The light in a toy quadcopter's nose tells the pilot which end is the front. This part brings it out through a trim ring. Distances are from the ring's rear face, forward positive.

- Trim ring: straight bore 4.48 mm, 3.4 mm long.
- The ring's neck passes a 6.6 mm hole in the body's wall, whose rear face is at +0.2. A keyway 1.5 mm wide at the bottom of the hole reaches 4.1 mm from the axis. This part must keep the ring from being pulled out forward.
- Lamp behind it: 3.0 mm round with a domed tip, 4.2 mm long ahead of a 3.8 mm flange. This part carries and centres the lamp.
- Should be visible from the side as well as from ahead.
- Knocks against walls; 50,000 a year.

It has to pass light and take knocks, so I choose polycarbonate, moulded in a polished cavity.

A 4.4 mm rod fills the ring's bore over its full 3.4 mm. Beyond it a dome rises 1.2 mm on a 2.6 mm radius, so some of the light leaves sideways.

Behind the ring is a flange 8.0 mm across and 1.1 mm thick. It overlaps the 6.6 mm hole by 0.7 mm all round except at the keyway, so once it is fixed to the ring neither can be pulled forward.

A boss runs back to 4.4 mm behind the ring, with a 3.08 mm socket for the lamp. The lamp's flange stops on the boss's end, which sets its depth. The socket narrows to a cone round the lamp's domed tip. The boss tapers toward its end, and the whole part is round, so the mould opens straight along the axis. Polycarbonate drags on straight walls, so the rod and the socket have half a degree of draft over their 3.4 mm: the rod thins to 4.34 mm at its front, and the socket opens to 3.14 mm at its mouth. The gaps round the rod and the lamp stay within 0.07 mm a side.

The part in OpenSCAD (millimetres):

```openscad
// Nose lens. Along z, from the front of its flange.

$fn = 96;

WALL = 1.0;
SLIP = 0.1;
GLUE_GAP = 0.08;
HOOK_LAND = 0.6;
LED_D = 3;
BEZEL_T = 2.1;
NECK_L = 1.3;
LENS_D = 4.4;
LENS_RISE = 1.2;
LENS_FLANGE_D = 8;
LENS_BOSS_D = 5.2;
LENS_BOSS_L = 4.4;
DRAFT = 0.03;  // a side: half a degree over the rod, and over the socket

radius = LENS_D / 2;
rod = NECK_L + BEZEL_T;
socket = (LED_D + GLUE_GAP) / 2;
front = radius - DRAFT;
mouth = socket + DRAFT;

dome_r = (front ^ 2 + LENS_RISE ^ 2) / (2 * LENS_RISE);
dome_z = rod + LENS_RISE - dome_r;
dome_angle = atan2(front, rod - dome_z);  // from the axis to the rim
dome_steps = 24;

module lens() {
    rotate_extrude()
        polygon(concat(
            [for (i = [0 : dome_steps - 1])
                let (a = 90 - dome_angle * i / dome_steps)
                [dome_r * cos(a), dome_z + dome_r * sin(a)]],
            [
                [front, rod],
                [radius, 0],
                [LENS_FLANGE_D / 2, 0],
                [LENS_FLANGE_D / 2, -WALL - SLIP],
                [LENS_BOSS_D / 2 + SLIP, -WALL - SLIP],
                [LENS_BOSS_D / 2, -LENS_BOSS_L],
                [mouth, -LENS_BOSS_L],
                [socket, -WALL],
                [socket - HOOK_LAND, 0],
                [0, 0]
            ]
        ));
}

lens();
```
